Job: join a floor squeegee's beam to the knuckle on which it rocks. Coordinates: x across, y rearward from the squeegee's swing axis, z above the floor.

- Knuckle: 50 wide, 25 high, y 322.2 to 368.2, centred at z 68.5. M6 threads in both sides at y 331.2 and 359.2.
- Beam: top face at z 48, M8 threads at x ±51.4, y 418.9. A 38.6 mm hose spigot rises at x 0, y 422.
- The beam's pitch must be adjustable by about ±1.5°.
- A snagged beam must pull out rearward without damage.
- Carrier and knuckle rock ±3° about a fore-and-aft axis at z 68.5. The fixed arm ahead has a tongue 26 wide at y 311 to 319, with shoulders out to x ±20 at z 53; these must stop the rocking.
- Load: 500 N down at the beam's middle, y 422.
- Wet, with detergent. 1,000 a year.

One flat plate with two upturned ears reaches every interface, so it is laser-cut and bent from 4 mm sheet.

The ears stand against the knuckle's sides. Their front holes are 6.6 mm and the rear ones 7 mm. On M6 screws 28 mm apart, that play tilts the beam by about ±1.6°.

At the rear the plate forks round the spigot with a 48 mm gap. The two 9 mm slots for the beam's M8 knobs are open to the rear, so a snagged beam slides out.

The front edge has a 28.2 mm notch for the arm's tongue, and the notch's sides stop the rocking. They stand 1.1 mm off the tongue, and their lower edges lie 20.5 mm below the rocking axis, so they meet it at about 3°. The pitch shifts this by only 0.1° either way.

The arm's shoulders can't be the stop, because they lie only 1 mm above the lugs beside the notch. With the beam's rear tilted down by 1.6°, the lugs' front edge rises 0.3 + 20.2 × 0.8 / 28 = 0.9 mm, and the carrier would rock less than 0.5°. The arm's designer is therefore asked to raise the shoulders by 2 mm, to z 55. Pitched and rocked, the lugs reach 52 + 0.9 + 20 × sin 3.1° = 54 mm, which leaves them 1 mm clear.

The weakest section is the 42 mm neck behind the ears: 500 N × 54 mm = 27 N m on 112 mm³, or 240 MPa. That is too much for S235, so it is S355, zinc-plated.

The model, in CadQuery:

```python
"""Beam carrier. Its fork holds the beam in slots that are open to the rear, so that a snagged beam pulls out together with its knobs. The wide holes in its ears set the beam's pitch."""

import math
import cadquery as cq

SIDES = (1, -1)
CLEAR = {3: 3.4, 4: 4.5, 5: 5.5, 6: 6.6, 8: 9}  # ISO 273 clearance holes

KING_Y = -35
BEAM_R = 422
BEAM_TOP = 48
ARM_T = 8
ARM_DROP_Y = 276
KNOB_ANGLE = 7
ROCK_Z = 68.5

ARM_BACK = ARM_DROP_Y - KING_Y + ARM_T
TONGUE_W = 26
KNUCKLE_W = 50
KNUCKLE_L = 46
KNUCKLE_FROM = 3.2
CARRIER_T = 4
EAR_L = 22
KNUCKLE_Y = ARM_BACK + KNUCKLE_FROM


def on_beam(angle, radius=BEAM_R):
    a = math.radians(angle)
    return radius * math.sin(a), radius * math.cos(a)


KNOBS = [on_beam(s * KNOB_ANGLE) for s in SIDES]

half, notch, ear_y = KNUCKLE_W / 2 - CARRIER_T, TONGUE_W / 2 + 1.1, KNUCKLE_Y + KNUCKLE_L / 2  # the notch's sides meet the arm's tongue at 3 degrees and stop the rocking

# The fork: one half's corners, and the radii of those that are rounded
corners = [
    (notch, ARM_BACK + 2),
    (notch, ARM_BACK - ARM_T),
    (half, ARM_BACK - ARM_T),
    (half, BEAM_R - 46),
    (68, BEAM_R - 20),
    (68, BEAM_R + 10),
    (24, BEAM_R + 10),
    (24, BEAM_R - 24),
]
radii = [4, 10, 5, 4, 20]

carrier = (
    cq.Workplane("XY", origin=(0, 0, BEAM_TOP))
    .polyline(corners + [(-x, y) for x, y in reversed(corners)])
    .close()
    .extrude(CARRIER_T)
)
for (x, y), radius in zip(corners[3:], radii):
    for s in SIDES:
        corner = cq.selectors.NearestToPointSelector((s * x, y, BEAM_TOP + CARRIER_T / 2))
        carrier = carrier.edges("|Z").edges(corner).fillet(radius)

slots = (
    cq.Workplane("XY", origin=(0, 0, BEAM_TOP))
    .pushPoints([(x, y + 10) for x, y in KNOBS])
    .slot2D(20 + CLEAR[8], CLEAR[8], 90)
    .extrude(CARRIER_T)
)
carrier = carrier.cut(slots)

# The ears, each with its bend
inner, outer = CARRIER_T, 2 * CARRIER_T
bend_z = BEAM_TOP + outer
c45 = math.sqrt(0.5)
ear = (
    cq.Workplane("XZ", origin=(0, ear_y, 0))
    .moveTo(half, BEAM_TOP)
    .threePointArc((half + outer * c45, bend_z - outer * c45), (half + outer, bend_z))
    .lineTo(half + outer, bend_z + EAR_L)
    .lineTo(half + inner, bend_z + EAR_L)
    .lineTo(half + inner, bend_z)
    .threePointArc((half + inner * c45, bend_z - inner * c45), (half, BEAM_TOP + CARRIER_T))
    .close()
    .extrude(KNUCKLE_L / 2, both=True)
    .edges("|X")
    .edges(">Z")
    .fillet(5)
)
carrier = carrier.union(ear).union(ear.mirror("YZ"))

# Pitch screws, through both ears
for y, d in ((9, CLEAR[6]), (KNUCKLE_L - 9, 7)):
    carrier = carrier.cut(
        cq.Workplane("YZ")
        .center(KNUCKLE_Y + y, ROCK_Z)
        .circle(d / 2)
        .extrude(KNUCKLE_W / 2 + CARRIER_T + 1, both=True)
    )

result = carrier
```
